All the equipment in a 500 V DC wall box is mounted on this piece. Take the centre of its front face as datum, x right and y up. The box floor lies 9.5 mm behind, with 148 × 198 mm free between the walls. Bosses of 10.5 mm diameter stand at (±67, ±92), almost up to the front face. Two more, 6.5 mm high with M4 inserts, stand at (0, ±80) to hold the piece. A device rail is fixed in front by M4 screws at (±50, 21.5). A small terminal block snaps in at (−25.5, −37), turned −7°, by two legs 6 mm wide and 23 across, whose barbs catch 3.2 mm behind the front. Cable ties and other equipment must find fixings anywhere. Hands push on the devices with up to 50 N. 20,000 a year.

Live parts and many small holes call for a moulding in flame-retardant polycarbonate. The plate is 132 × 181 × 3 mm, which leaves 0.2 mm of play behind the block's barbs. Its corners are cut away round the four bosses.

Square 3 mm holes every 5 mm give fixings nearly everywhere. They have 2° of draft, because hundreds of pins must release at once. Holes are left out near screws and snap slots.

Ribs 1.8 mm wide run behind the plate in the 2 mm lands between holes. They are 6.5 mm high and reach the box floor, so a push on a device goes straight into it. The bosses for the rail screws also reach the floor. Their brass inserts go in from behind, and a tightened screw pulls each one against the plate.

The model, in CadQuery:

```python
"""Grid plate."""

import math

import cadquery as cq

BASE_DEPTH = 80
WALL = 3
DRAFT = 1
WALL_BOSSES = [(x, y) for x in (-67, 67) for y in (-92, 92)]
PLATE, PLATE_T, PLATE_Z, PLATE_BITE = (132, 181), 3, -67.5, 15
GRID, GRID_COUNT, GRID_HOLE, GRID_DRAFT = 5, (26, 35), 3, 2
PLATE_SCREWS, RAIL_Y = [(0, 80), (0, -80)], 21.5
RAIL_PITCH = 25
RAIL_SCREWS = [(-2 * RAIL_PITCH, RAIL_Y), (2 * RAIL_PITCH, RAIL_Y)]
INSERT = (5, 6)  # hole and length of an M4 heat-set insert
RIB, RIBS_X, RIBS_Y = 1.8, (-50, -20, 20, 50), (-87.5, -72.5, 72.5, 87.5)  # behind the plate
EJECTOR_D, EJECTORS = 3, [(x, y) for x in RIBS_X for y in (-88.4, 88.4)]
JUNCTION_AT, JUNCTION_TILT = (-25.5, -37, -56), -7
ON_PLATE = cq.Location(cq.Vector(*JUNCTION_AT[:2], 0), cq.Vector(0, 0, 1), JUNCTION_TILT)
LEG_X = 11.5
LEG_SLOT = (2.6, 6.6)
LEG_SLOTS = [(s * (LEG_X + 0.1 - LEG_SLOT[0] / 2), 0) for s in (1, -1)]


def grid_holes():
    legs = [point(ON_PLATE, x, 0, 0)[:2] for x, _ in LEG_SLOTS]
    keep_off = [(WALL_BOSSES, PLATE_BITE + 3.2), (PLATE_SCREWS + RAIL_SCREWS, 6.4), (legs, 6)]
    columns, rows = GRID_COUNT
    places = [
        (GRID * (i - (columns - 1) / 2), GRID * (j - (rows - 1) / 2))
        for i in range(columns)
        for j in range(rows)
    ]
    return [h for h in places if all(math.dist(h, c) > r for centres, r in keep_off for c in centres)]


def point(frame, *at):
    return [round(c, 3) for c in (frame * cq.Location(cq.Vector(*at))).toTuple()[0]]


outline = (
    cq.Sketch()
    .rect(*PLATE)
    .push(WALL_BOSSES)
    .circle(PLATE_BITE, mode="s")
    .reset()
    .vertices()
    .fillet(2)
    .reset()
)
pads = cq.Workplane("XY").pushPoints(EJECTORS).circle(EJECTOR_D / 2).extrude(0.2)  # ejector pads
slab = (
    cq.Workplane("XY", origin=(0, 0, -PLATE_T))
    .placeSketch(outline)
    .extrude(PLATE_T, taper=GRID_DRAFT)
    .union(pads)
)

square = cq.Workplane("XY").rect(GRID_HOLE, GRID_HOLE).extrude(-PLATE_T, taper=GRID_DRAFT).val()
squares = cq.Workplane("XY").pushPoints(grid_holes()).eachpoint(lambda at: square.moved(at))
screw_holes = (
    cq.Workplane("XY")
    .pushPoints(PLATE_SCREWS + RAIL_SCREWS)
    .circle(4.6 / 2)
    .extrude(-PLATE_T, taper=GRID_DRAFT)
)
leg_slots = (
    cq.Workplane(cq.Plane(ON_PLATE))
    .pushPoints(LEG_SLOTS)
    .rect(*LEG_SLOT)
    .extrude(-PLATE_T, taper=GRID_DRAFT)
)
slab = slab.cut(screw_holes).cut(leg_slots).cut(squares, clean=False)

floor = WALL - BASE_DEPTH - PLATE_Z
ribs = (
    cq.Workplane("XY", origin=(0, 0, -PLATE_T))
    .pushPoints([(x, 0) for x in RIBS_X])
    .rect(RIB, 2 * RIBS_Y[-1])
    .extrude(floor + PLATE_T, taper=DRAFT)
    .pushPoints([(0, y) for y in RIBS_Y])
    .rect(2 * RIBS_X[-1] + 3, RIB)
    .extrude(floor + PLATE_T, taper=DRAFT)
    .pushPoints(RAIL_SCREWS)
    .circle(INSERT[0])
    .extrude(floor + PLATE_T, taper=DRAFT)
    .pushPoints(RAIL_SCREWS)
    .circle(INSERT[0] / 2)
    .cutBlind(floor + PLATE_T)
)

result = slab.union(ribs, clean=False)
```
